- Supports the sheet guard between the rollers of a pallet conveyor, 364 mm from its centreline, so that a hand cannot press the guard on to a roller.
- Heights are from the rollers' axes, lengths from the deck's middle.
- Rollers: fourteen, 80 mm in diameter, 95.25 mm apart. The support must pass under the inner twelve.
- Guard: it has a rib midway between neighbouring rollers, with its underside 14 mm up. At the two outermost gaps, 571.5 mm out, the ribs stop short and the sheet itself is to be carried, 34 mm up.
- Carried for good by two steel cross tubes, 60 mm wide, 530 mm out, reaching from 85 to 45 mm below the axes.
- Two sensors, each on two M3 screws, 571.5 mm out and 5 and 23 mm up.
- Load: a hand's push, 100 N, on any strip.
- 160 a year.

The support has to reach up between rollers that leave only 15 mm between them, at eleven ribs and two sheet ends. One upright plate with fingers does that without brackets: 3 mm S235, laser-cut flat and welded in.

Twelve round-bottomed pockets, 86 mm wide, clear the rollers by 3 mm. What remains between them are fingers 9.25 mm wide, ample for 100 N pressing straight down.

The finger tops are cut to 14 mm above the axes, where the ribs lie on them. Only the two outermost fingers run on to 34 mm and touch the sheet. Each also has two 3.4 mm holes for a sensor.

Notches 60.4 mm wide take the cross tubes, with 0.4 mm to slip them in. They open into the roller pockets above, so the plate is deepened there: 14 mm of it runs on under each tube and keeps the comb in one piece. Between the tubes, 26 mm below the pockets is enough.

CAD program (CadQuery, mm):

```python
"""Comb."""

import cadquery as cq

SIDES = (1, -1)
CLEAR = {3: 3.4, 4: 4.5, 5: 5.5, 6: 6.6, 8: 9}
HEIGHT = 475
CHAIN_PITCH = 9.525
CHAIN_SPAN = 10
ROLLERS = 14
ROLLER_D = 80
ROLLER_PITCH = CHAIN_SPAN * CHAIN_PITCH
ROLLER_Z = HEIGHT - ROLLER_D / 2
ROLLER_XS = [(k - (ROLLERS - 1) / 2) * ROLLER_PITCH for k in range(ROLLERS)]
TUBE_X = 530
TUBE_W = 60
TUBE_H = 40
TUBE_GAP = 5
TUBE_Z = HEIGHT - ROLLER_D - TUBE_GAP - TUBE_H
COMB_T = 3
COMB_HALF = 576
COMB_BOTTOM = 336
COMB_WAIST = 366
COMB_GAP = 3
GUARD_Z = 471
GUARD_T = 2
RIB_H = 20
EYE_HOLES = (6, 24)
CARGO_X = 6 * ROLLER_PITCH
CARGO_Z = 434

bottom, waist, top, pocket = COMB_BOTTOM - ROLLER_Z, COMB_WAIST - ROLLER_Z, GUARD_Z - GUARD_T - ROLLER_Z, ROLLER_D + 2 * COMB_GAP
half = [(TUBE_X - 100, waist), (TUBE_X - 50, bottom), (COMB_HALF, bottom), (COMB_HALF, top)]
notch = ROLLER_Z - TUBE_Z - COMB_GAP * 7

plate = (
    cq.Workplane("XZ")
    .polyline(half + [(-x, z) for x, z in reversed(half)])
    .close()
    .extrude(COMB_T / 2, both=True)
)
pockets = (
    cq.Workplane("XZ")
    .pushPoints([(x, pocket / 2) for x in ROLLER_XS[1:-1]])
    .slot2D(2 * pocket, pocket, 90)
    .extrude(COMB_T, both=True)
)
rib = (
    cq.Workplane("XZ")
    .center(0, top)
    .rect(2 * ROLLER_XS[-2], 2 * RIB_H)
    .extrude(COMB_T, both=True)
)
tubes = (
    cq.Workplane("XZ")
    .pushPoints([(s * TUBE_X, TUBE_Z - ROLLER_Z + notch / 2) for s in SIDES])
    .rect(TUBE_W + 0.4, notch)
    .extrude(COMB_T, both=True)
)
eyes = (
    cq.Workplane("XZ")
    .pushPoints([(s * CARGO_X, CARGO_Z + z - ROLLER_Z) for s in SIDES for z in EYE_HOLES])
    .circle(CLEAR[3] / 2)
    .extrude(COMB_T, both=True)
)

result = plate.cut(pockets).cut(rib).cut(tubes).cut(eyes)
```
